We need a ballast plate for the foot of a small demonstration stand, 100 a year. The stand is pushed at a button 93 mm above the table and rests on feet at 38.5 mm radius. Everything except this plate weighs 0.72 kg. The stand must not tip below 3.5 N at the button.

The plate lies in a round recess 70.8 mm across, clamped in a 6 mm gap between a cover below and four screw bosses above. M3 screws pass through it into those bosses, on a 30.5 mm radius at 45°, 135°, 225° and 315°. It also carries a battery holder on top. That is held by two M3 screws from above at x = ±24.5, y = 10.5 from the centre, which reach 5.5 mm into the plate. Dry indoor use.

The tipping limit sets the mass. 3.5 N × 93 / (9.81 × 38.5) = 0.86 kg in all, so the plate must weigh at least 0.14 kg.

The recess allows a disc of 70 mm by 6 mm. In steel that is about 0.18 kg, and the stand tips at 3.7 N. In aluminium it would be 0.06 kg and would tip at 3.2 N, which fails. Mild steel is the cheap way to get the mass, and zinc plating keeps it from rusting indoors.

The disc is laser-cut from 6 mm sheet, so its faces need no machining. Four 3.4 mm holes pass the clamping screws. The battery holder's two holes are tapped M3 right through. Their screws reach 5.5 mm in, so the threads are well used and the tips stay inside the plate. The 0.4 mm of play around the rim lets the disc drop in.

CAD program (build123d, mm):

```python
"""Base plate."""

import math
from build123d import *

BASE_R = 35
BASE_T = 6
BASE_SCREW_R = 30.5
PACK_Y = 10.5
CRADLE_EAR = 24.5
CUT = Mode.SUBTRACT
FLOOR = (Align.CENTER, Align.CENTER, Align.MIN)


def sin(degrees):
    return math.sin(math.radians(degrees))


def cos(degrees):
    return math.cos(math.radians(degrees))


def polar(r, degrees, about=(0, 0)):
    return (about[0] + r * cos(degrees), about[1] + r * sin(degrees))


def bore(places, d, z0, z1, mode=CUT):
    """A round hole, or with Mode.ADD a boss, from z0 to z1 of each place."""
    add([Solid.make_cylinder(d / 2, z1 - z0, Plane((0, 0, z0))).moved(p) for p in places], mode=mode)


BASE_HOLES = [polar(BASE_SCREW_R, 45 + 90 * k) for k in range(4)]
CRADLE_HOLES = [(side * CRADLE_EAR, PACK_Y) for side in (-1, 1)]

with BuildPart() as plate:
    Cylinder(BASE_R, BASE_T, align=FLOOR)
    bore([Pos(*p) for p in BASE_HOLES], 3.4, 0, BASE_T)
    bore([Pos(*p) for p in CRADLE_HOLES], 3, 0, BASE_T)

result = plate.part
```
